An underwater crawler is lowered on slings from M5 eye bolts, which stand in pairs 55 mm apart on a 4 mm aluminium deck. Midway between each pair, an M4 screw from above ties the deck to a spacer on the main structure beneath. This part lies on the deck under both eyes and that screw, and carries the pull from the eyes to the screw, so that the thin deck isn't left to do it alone. Either eye may pull upward with 130 N, its collar is 12 mm across, and its 15 mm shank must also pass the deck and a nut 6.2 mm high. Everything is wetted by the sea; 20 are needed yearly.

The pull acts 27.5 mm from the screw, so the pad works as a small beam. I make it a strip 84 x 22 mm with round ends, laser cut from aluminium 6061-T6, tumbled to take off the burrs and hard anodised.

At the middle hole 17.5 mm of width is left. With 3 mm thickness, 130 x 27.5 N mm gives 136 MPa in the pad alone, half of yield, and the deck below helps. At 2 mm it would be 306 MPa, above yield.

Pad, deck and nut take 3 + 4 + 6.2 = 13.2 mm of the 15 mm shank, so the thread comes right through the nut. The holes are 5.5 mm for the eyes and 4.5 mm for the screw. The ends reach 14.5 mm past the eyes, which supports their collars fully.

CAD program (FreeCAD, mm):

```python
"""Eye pad."""

import FreeCAD as App
import Part
from FreeCAD import Vector

SIDES = (-1, 1)
CLEARANCE = {3: 3.4, 4: 4.5, 5: 5.5, 6: 6.6, 8: 9}
PAD_SIZE = (84, 22, 3)
EYE_SPACING = 55


def clear(m, spots, depth):
    return [Part.makeCylinder(CLEARANCE[m] / 2, depth, Vector(*at)) for at in spots]


PAD_HOLES = clear(4, [(0, 0, 0)], PAD_SIZE[2]) + clear(5, [(0, s * EYE_SPACING / 2, 0) for s in SIDES], PAD_SIZE[2])

length, width, thickness = PAD_SIZE
r = width / 2
y = length / 2 - r

outline = Part.Wire([
    Part.LineSegment(Vector(r, -y, 0), Vector(r, y, 0)).toShape(),
    Part.Arc(Vector(r, y, 0), Vector(0, y + r, 0), Vector(-r, y, 0)).toShape(),
    Part.LineSegment(Vector(-r, y, 0), Vector(-r, -y, 0)).toShape(),
    Part.Arc(Vector(-r, -y, 0), Vector(0, -y - r, 0), Vector(r, -y, 0)).toShape(),
])
pad = Part.Face(outline).extrude(Vector(0, 0, thickness))
for hole in PAD_HOLES:
    pad = pad.cut(hole)

result = pad
Part.show(result)
```
